The tank of a spraying drone is hung from four sloping legs. At each leg two of these pieces face each other round the tube, and both must be identical. Datum: the leg's axis at the fixing's middle, with distances square to it.

- Leg: 20 mm tube, 1.5 mm wall, with a 4 mm hole through both walls, facing the tank.
- Tank: threaded M5 seats whose faces are 12.75 mm from the leg's axis, 17 mm either side of it. Their place can be 0.3 mm out.
- The screws come from the side away from the tank and pass through both pieces.
- Load along the leg: 215 N in the hardest landing. Slipping would let the tank drop.
- The tank's height has to be right without measuring.
- Pesticide drips, sun and cold.
- Annual quantity: 1,600.

Friction alone could slip on a wet tube, so each half carries a peg that enters the leg's hole. It is 4.08 mm thick, a light press in 4 mm, and stands 2.5 mm out, past the 1.5 mm wall. It also sets the tank's height. If one peg took all 215 N, it would shear at 215 / 13.1 = 16 MPa, which glass-filled nylon carries.

The half is 12.5 mm high from its split face. The bore's centre lies 0.25 mm below that face, so two halves start 0.5 mm apart, grip the tube as the screws draw, and then meet. That limits how far the plastic can be squeezed.

The M5 screws get 5.8 mm holes for the tank's scatter. Full-height posts round them carry the clamping force, and a thin rib braces them against the saddle.

All of it draws from the split face, with 1.5° of taper on the outer walls, so the mould needs no slides. That suits 1,600 a year.

CAD program (FreeCAD, mm):

```python
"""Tank clamp. Half of a clamp round a leg, up from its split face; the leg lies along x. The gap between the halves is their draw; then the ears meet."""

import math

import FreeCAD as App
import Part
from FreeCAD import Vector

LEG_D = 20
SADDLE_H = 12.5
SADDLE_GAP = 0.25
SADDLE_SCREW_Y = 17
SADDLE_L = 18
SADDLE_HOLE = 5.8                                                      # ISO 273 coarse, for the tank's scatter
PEG_D, PEG_L = 4, 2.5                                                  # sets the tank's height on the leg
TAPER = math.tan(math.radians(1.5))


def outline(points):
    """Half the section of a round piece: (radius, height) on XZ."""
    corners = [Vector(x, 0, z) for x, z in points]
    return Part.Face(Part.makePolygon(corners + corners[:1]))


def slot(z):
    """The clamp's tapered outline at height z."""
    r = SADDLE_L / 2 - z * TAPER
    y = SADDLE_SCREW_Y + 7 - SADDLE_L / 2
    return Part.Wire([
        Part.Arc(Vector(r, y, z), Vector(0, y + r, z), Vector(-r, y, z)).toShape(),
        Part.LineSegment(Vector(-r, y, z), Vector(-r, -y, z)).toShape(),
        Part.Arc(Vector(-r, -y, z), Vector(0, -y - r, z), Vector(r, -y, z)).toShape(),
        Part.LineSegment(Vector(r, -y, z), Vector(r, y, z)).toShape(),
    ])


def rib(z):
    """The rib's tapered outline at height z."""
    x = 3.4 / 2 - z * TAPER
    y = SADDLE_SCREW_Y - z * TAPER
    return Part.makePolygon([Vector(x, y, z), Vector(-x, y, z), Vector(-x, -y, z), Vector(x, -y, z), Vector(x, y, z)])


leg_end = Vector(SADDLE_L, 0, -SADDLE_GAP)
along_leg = Vector(-1, 0, 0)
screws = [Vector(0, SADDLE_SCREW_Y, 0), Vector(0, -SADDLE_SCREW_Y, 0)]

half = Part.makeCylinder(LEG_D / 2 + 2.8, 2 * SADDLE_L, leg_end, along_leg)
ears = Part.makeBox(2 * SADDLE_L, 4 * SADDLE_SCREW_Y, 7, Vector(-SADDLE_L, -2 * SADDLE_SCREW_Y, -3.5))
half = half.fuse(ears).removeSplitter()
half = half.common(Part.makeLoft([slot(0), slot(SADDLE_H)], True, True))

bosses = [Part.makeCone(5.8, 5.8 - SADDLE_H * TAPER, SADDLE_H, p) for p in screws]
half = half.multiFuse(bosses + [Part.makeLoft([rib(0), rib(SADDLE_H - 2)], True, True)]).removeSplitter()
half = half.cut(Part.makeCylinder(LEG_D / 2, 2 * SADDLE_L, leg_end, along_leg))

tip = LEG_D / 2 - SADDLE_GAP - PEG_L
peg = outline([(0, tip), (PEG_D / 2 - 0.35, tip), (PEG_D / 2 + 0.04, tip + 0.7), (PEG_D / 2 + 0.04, tip + PEG_L + 0.5), (0, tip + PEG_L + 0.5)])
half = half.fuse(peg.revolve(Vector(0, 0, 0), Vector(0, 0, 1), 360)).removeSplitter()

for p in screws:
    half = half.cut(Part.makeCone(SADDLE_HOLE / 2, SADDLE_HOLE / 2 + 0.15, SADDLE_H, p))

result = half.removeSplitter()
Part.show(result)
```
